This block carries dry gas through a flow controller: 200 standard L/min at 5 bar, proof 10 bar. No rust; 3,000 a year. Datum: gas axis at the inlet face, x downstream, z up.

- Inlet: end plate 48 x 45, O-ring 28 x 2, M5 screws at y ±16, z ±15. A filter stack slides in: 25.9 diameter, 31.2 long, 21 clear inside.
- Top face, z 22.5. Sensor at x 50: flange 16 x 2, O-ring 9 x 1.5, 4.9 stub ending at z 6, level with the passage roof; M3 screws 12 either side along x.
- Valve at x 106.5: 45 diameter, M4 screws at ±13.5 square. Gas rises inside its 28 x 2 O-ring, returning through its seat: 3.8 hole, M8 x 1, spigot 9.9 x 4.5.
- Case: M3 at x 4 and 71.5, y ±9.8.
- Underside: M4 at (40, -7.5) and (70, 7.5).
- Outlet: SAE J1926-1 port, 3/4-16.

Everything mounts on this piece, so it is one solid: 316 bar, 130 x 48 x 45 mm, milled in four set-ups and passivated. The length ends just past the valve's 45 mm base.

The filter stack gets a 26 mm bore, 31.2 deep. From its 21 mm opening an R12 nozzle leads without a step into a 12 mm channel, whose roof is then at z 6, where the sensor's stub ends.

Inlet and outlet channels are drilled from opposite ends and stop short of each other. The gas must therefore go over the top: up a 6 mm riser, 9.5 mm before the valve's axis and 1.5 mm clear of the seat's 10 mm bore, and down through the seat. The riser's 28 mm² is 2.5 times the seat's hole, so it throttles little.

The case screws near the inlet end sit just above the filter bore, so their threads stop at 8 mm.

CAD program (CadQuery, mm):

```python
"""Flow block. It stands on z = 0, so the gas axis, the brief's datum, lies at z = 22.5."""

from math import radians, sqrt, tan
import cadquery as cq

TAP_DRILL = {3: 2.5, 4: 3.3, 5: 4.2, 8: 7, 27: 26.2}
TAP_ROOM = 2  # drilled hole under a blind thread
POINT = 140  # drill point
BLOCK_L = 130
BLOCK_W = 48
BLOCK_H = 45
AXIS_Z = BLOCK_H / 2
EDGE = 0.3
PLATE_SCREWS = [(y, z) for y in (-16, 16) for z in (-15, 15)]
PLATE_TAP = 14
FOOT_SCREWS, FOOT_TAP = [(40, -7.5), (70, 7.5)], 6
PORT_D, PORT_PITCH, PORT_FULL, PORT_DRILL, PORT_L = 19.05, 25.4 / 16, 14.3, 17.5, 20
PORT_TAP = PORT_FULL + 2 * PORT_PITCH  # the full thread and a bottoming tap's lead
PORT_MOUTH, PORT_SEAL_L, PORT_SEAL_ANGLE = 20.6, 2.5, 15
PORT_THROAT = PORT_MOUTH - 2 * PORT_SEAL_L * tan(radians(PORT_SEAL_ANGLE))
FACE_SEAL_D, FACE_SEAL_L = 31.8, 1.5  # the recess grips its ring's outside
BORE_D = 26
SPACER_BORE = 21
SPACER_L = 5
WAVE_H = 3
FILTER_X, FILTER_T, SCREENS, SCREEN_T = SPACER_L + WAVE_H, 1.7, 3, 0.5
SPACER_X = [0] + [FILTER_X + FILTER_T + i * (SPACER_L + SCREEN_T) for i in range(SCREENS + 1)]
BORE_L = SPACER_X[-1] + SPACER_L
CHANNEL_D, RISER_D, NOZZLE_R = 12, 6, 12
NOZZLE_L = sqrt(NOZZLE_R ** 2 - (NOZZLE_R - (SPACER_BORE - CHANNEL_D) / 2) ** 2)
VALVE_X = 106.5
RISER_X = VALVE_X - 9.5
SENSOR_X = 50
WINDOW_D = 5
SENSOR_FLANGE_D, SENSOR_FLANGE_T, SENSOR_SEAL_D, SENSOR_SEAL_L = 16, 2, 12, 1.15
CLAMP_SCREWS = [(-12, 0), (12, 0)]
M3_TAP = 8
ORIFICE_THREAD = 8
ORIFICE_TAP = 17.5
SPIGOT_BORE = 10
SPIGOT_REAM = 5
SPIGOT_DRILL_L = 5.5
SPIGOT_MOUTH = 11
REAM_STOCK = 0.2
BASE_SCREWS = [(x, y) for x in (-13.5, 13.5) for y in (-13.5, 13.5)]
BASE_TAP = 12
CASE_X = 34
FLOOR_SCREWS = [(x, y) for x in (-30, 37.5) for y in (-9.8, 9.8)]


def turned(*points):
    """A round piece from its half section, as (diameter, z) points."""
    return (
        cq.Workplane("XZ")
        .polyline([(d / 2, z) for d, z in points])
        .close()
        .revolve(360, (0, 0, 0), (0, 1, 0))
    )


def point_length(d):
    return d / 2 / tan(radians(POINT / 2))


def drilled(d, depth):
    """What a drill takes out below z = 0."""
    return turned((0, 0), (d, 0), (d, -depth), (0, -depth - point_length(d)))


def tapped(d, depth, room=TAP_ROOM):
    """What tap drill and tap take out below z = 0."""
    drill, bottom = TAP_DRILL[d], depth + room
    return turned((0, 0), (d, 0), (d, -depth), (drill, -depth),
                  (drill, -bottom), (0, -bottom - point_length(drill)))


def port(tap_depth, drill_depth):
    """What a straight-thread port takes out below z = 0."""
    return turned((0, 0), (PORT_MOUTH, 0), (PORT_THROAT, -PORT_SEAL_L),
                  (PORT_D, -PORT_SEAL_L - (PORT_THROAT - PORT_D) / 2), (PORT_D, -tap_depth),
                  (PORT_DRILL, -tap_depth), (PORT_DRILL, -drill_depth),
                  (0, -drill_depth - point_length(PORT_DRILL)))


def nozzle():
    """The rounded entry that leads the gas from the screens into the channel without a step."""
    throat = -BORE_L - NOZZLE_L
    return (
        cq.Workplane("XZ")
        .moveTo(0, throat)
        .lineTo(CHANNEL_D / 2, throat)
        .radiusArc((SPACER_BORE / 2, -BORE_L), NOZZLE_R)
        .lineTo(0, -BORE_L)
        .close()
        .revolve(360, (0, 0, 0), (0, 1, 0))
    )


def end_face(x, way):
    """An end face of the flow body, with its origin on the gas axis and its own x upward."""
    return cq.Workplane(cq.Plane(origin=(x, 0, AXIS_Z), xDir=(0, 0, 1), normal=(way, 0, 0)))


def top_face(x):
    return cq.Workplane("XY", origin=(x, 0, BLOCK_H))


def placed(tool, face, points=((0, 0),)):
    """The tool at each of the points on a face."""
    return face.pushPoints(list(points)).eachpoint(lambda loc: tool.val().moved(loc), True)


inlet = end_face(0, -1)
outlet = end_face(BLOCK_L, 1)
sensor = top_face(SENSOR_X)
valve = top_face(VALVE_X)

block = (
    cq.Workplane("XY")
    .box(BLOCK_L, BLOCK_W, BLOCK_H, centered=(False, True, False))
    .edges()
    .chamfer(EDGE)
)

block = (
    block.copyWorkplane(inlet)
    .cboreHole(BORE_D, FACE_SEAL_D, FACE_SEAL_L, BORE_L)
    .cut(placed(nozzle(), inlet))
    .cut(placed(drilled(CHANNEL_D, RISER_X), inlet))
    .cut(placed(tapped(5, PLATE_TAP), inlet, [(z, y) for y, z in PLATE_SCREWS]))
)

block = (
    block.cut(placed(port(PORT_TAP, PORT_L), outlet))
    .cut(placed(drilled(CHANNEL_D, BLOCK_L - VALVE_X + 1), outlet))
)

seal_z = -SENSOR_FLANGE_T - SENSOR_SEAL_L
sensor_seat = turned((0, 0), (SENSOR_FLANGE_D, 0), (SENSOR_FLANGE_D, -SENSOR_FLANGE_T),
                     (SENSOR_SEAL_D, -SENSOR_FLANGE_T), (SENSOR_SEAL_D, seal_z),
                     (WINDOW_D, seal_z), (WINDOW_D, -AXIS_Z), (0, -AXIS_Z))
block = (
    block.cut(placed(sensor_seat, sensor))
    .cut(placed(tapped(3, M3_TAP), sensor, CLAMP_SCREWS))
    .cut(placed(tapped(3, M3_TAP), top_face(CASE_X), FLOOR_SCREWS))
    .cut(placed(drilled(RISER_D, AXIS_Z), top_face(RISER_X)))
)

block = (
    block.cut(placed(tapped(ORIFICE_THREAD, ORIFICE_TAP, AXIS_Z - ORIFICE_TAP), valve))
    .cut(placed(drilled(SPIGOT_BORE - REAM_STOCK, SPIGOT_DRILL_L), valve))
    .copyWorkplane(valve)
    .cskHole(SPIGOT_BORE, SPIGOT_MOUTH, 90, SPIGOT_REAM)
    .cut(placed(tapped(4, BASE_TAP), valve, BASE_SCREWS))
)

foot_hole = tapped(4, FOOT_TAP).rotate((0, 0, 0), (1, 0, 0), 180)
block = block.cut(placed(foot_hole, cq.Workplane("XY"), FOOT_SCREWS))

result = block
```
